The slide moves a turning wafer chuck up and down by 5 mm for focus. Datum: axis and lower face, mm.

- Floor disc below: 140 across, spigot 97.8; M4 at radius 60, at 30, 150, 270°.
- Motor stator: 105 across, 25 high, from z 36.
- Bearing ring: 136 across, seat z 63.5; six M4 at radius 62.5.
- Two crossed roller rails, 75 long, 8 wide, at 0 and 180°: roller line radius 87, rail back radius 78, mid-height z 14.5, three M3 at radius 81.5, 25 pitch.
- Stop pins 6 across, 10 anticlockwise of each rail's middle seen from above, reaching in to radius 80, at z 4.5 with the slide down. Pads 4 thick cushion both ends.
- Focus scale, 32 long, 8 wide and 0.4 thick: stuck upright to the side of the lug at 0°, 15 anticlockwise of the rail's middle, radius 77 to 85, mid-height z 27. Its read head stands 1 off that side.
- Leads enter at 302°, z 25, through 10.
- Load: 7 kg; 1.8 kN sideways in a crash; 5 N·m.
- 25 a year.

Motor and bearing must share one axis, or the rotor's gap is uneven. The floor disc is centred on the same axis, with 0.1 mm of play all round. So the three seats, 98, 105.06 and 136.04 mm across, are bored in one chucking. The stator gets 0.03 mm all round for glue, the bearing ring 0.02 mm of play. The body outside them is 140 mm across, which leaves 17.5 mm of wall round the stator.

Two lugs carry the rails. The rails are longer than the body can hold below the bearing, so the lugs reach 23 mm down past the floor disc, 0.5 mm clear of it. Each has a seat and a shoulder for its rail, milled after boring.

Beside each rail a slot 7 mm wide and 19 mm high takes the stop pin: 19 less two pads and the pin leaves the 5 mm of travel.

All of this rides on the focus motors, so it is 6061, anodised.

The model, in CadQuery:

```python
"""Fine slide. Its lugs reach down past its floor, for the long rails."""

import math
import cadquery as cq


def row(count, pitch, middle=0):
    return [middle + (k - (count - 1) / 2) * pitch for k in range(count)]


def circle(r, angles):
    return [(r * math.cos(math.radians(a)), r * math.sin(math.radians(a))) for a in angles]


PITCH = {3: 0.5, 4: 0.7}
GUIDE_R = 87
GUIDE_Z = 1045
FINE_TRAVEL = 5
FINE_GUIDES = (0, 180)
VEE_W = 9
VEE_H = 8
VEE_GAP = 0.5
VEE_HOLE_X = 5.5
VEE_PITCH = 25
FINE_VEE_L = 3 * VEE_PITCH
FINE_RAIL_Z = GUIDE_Z - VEE_PITCH / 2
LUG_Y = 15
STOP_Y = 10
FINE_STOP_Z, FINE_STOP_D, FINE_STOP_DEPTH, PAD_H, STOP_R = 1022.5, 6, 8, 4, 2  # a pad lies in each end of the fine slide's slots
LEAD_ANGLE = 302
LEAD_Z = 1043
LEAD_D = 10
SLIDE_Z = 1018
SLIDE_R = 70
SLIDE_BORE_R = 49
SLIDE_RIM_H = 2
LUG_FILLET = 6.5
STATOR_Z = 1054
STATOR_D = 105
SLIP = 0.02
GLUE = 0.03
ZONES = (30, 150, 270)
SLIDE_SCREWS = circle(60, ZONES)
SKIRT_R = SLIDE_R + 0.5
RACE_Z = 1091
OUTER_H = 9.5
OUTER_R = 68
OUTER_SCREWS = circle(62.5, range(0, 360, 60))


def tapped(plane, points, m, depth):
    """Blind threads, drilled three pitches deeper."""
    threads = cq.Workplane(plane).pushPoints(points).circle(m / 2).extrude(depth)
    drilled = cq.Workplane(plane).pushPoints(points).circle((m - PITCH[m]) / 2).extrude(depth + 3 * PITCH[m])
    return threads.union(drilled)


def turn(body, angle):
    return body.rotate((0, 0, 0), (0, 0, 1), angle)


top, shoulder, ring, stator = RACE_Z - OUTER_H - SLIDE_Z, STATOR_Z - SLIDE_Z, OUTER_R + SLIP, STATOR_D / 2 + GLUE
rail = FINE_RAIL_Z - SLIDE_Z
span = row(2, FINE_VEE_L, rail)

# The ring and its lugs, both drawn down to the foot of the lugs
body = (
    cq.Workplane("XZ")
    .polyline([
        (SLIDE_BORE_R, span[0]),
        (SLIDE_R, span[0]),
        (SLIDE_R, top + SLIDE_RIM_H),
        (ring, top + SLIDE_RIM_H),
        (ring, top),
        (stator, top),
        (stator, shoulder),
        (SLIDE_BORE_R, shoulder),
    ])
    .close()
    .revolve(360, (0, 0, 0), (0, 1, 0))
)
root = SLIDE_R - 6 - GUIDE_R
lug = (
    cq.Workplane("XY", origin=(GUIDE_R, 0, span[0]))
    .polyline([
        (root, -VEE_H / 2),
        (-VEE_W, -VEE_H / 2),
        (-VEE_W, VEE_H / 2),
        (-VEE_GAP, VEE_H / 2),
        (-VEE_GAP, LUG_Y),
        (root, LUG_Y),
    ])
    .close()
    .extrude(span[1] - span[0])
)
for angle in FINE_GUIDES:
    body = body.union(turn(lug, angle))
body = (
    body.edges("|Z")
    .filter(lambda e: abs(math.hypot(e.Center().x, e.Center().y) - SLIDE_R) < 0.01 and abs(e.Center().y) > 1)
    .fillet(LUG_FILLET)
)

# Only the lugs pass the floor
body = body.cut(cq.Workplane("XY").circle(SKIRT_R).extrude(span[0]))

# The slot for the stop pin, and the threads for the moving rail
slot = (
    cq.Workplane("YZ", origin=(GUIDE_R, 0, 0))
    .center(STOP_Y, FINE_STOP_Z - FINE_TRAVEL / 2 - SLIDE_Z)
    .rect(FINE_STOP_D + 1, FINE_TRAVEL + FINE_STOP_D + 2 * PAD_H)
    .extrude(-FINE_STOP_DEPTH)
    .edges("|X")
    .fillet(STOP_R)
)
rail_screws = tapped(
    cq.Plane.named("ZX", origin=(GUIDE_R - VEE_HOLE_X, VEE_H / 2, 0)),
    [(z, 0) for z in row(FINE_VEE_L // VEE_PITCH, VEE_PITCH, rail)],
    3,
    7,
)
for angle in FINE_GUIDES:
    body = body.cut(turn(slot, angle)).cut(turn(rail_screws, angle))

body = body.cut(tapped(cq.Plane.named("XY"), SLIDE_SCREWS, 4, 10))
body = body.cut(tapped(cq.Plane((0, 0, top), (1, 0, 0), (0, 0, -1)), OUTER_SCREWS, 4, 12))

# for the leads of stator and read head
lead = cq.Workplane("YZ", origin=(SLIDE_R, 0, LEAD_Z - SLIDE_Z)).circle(LEAD_D / 2).extrude(-SLIDE_R / 2)
result = body.cut(turn(lead, LEAD_ANGLE))
```
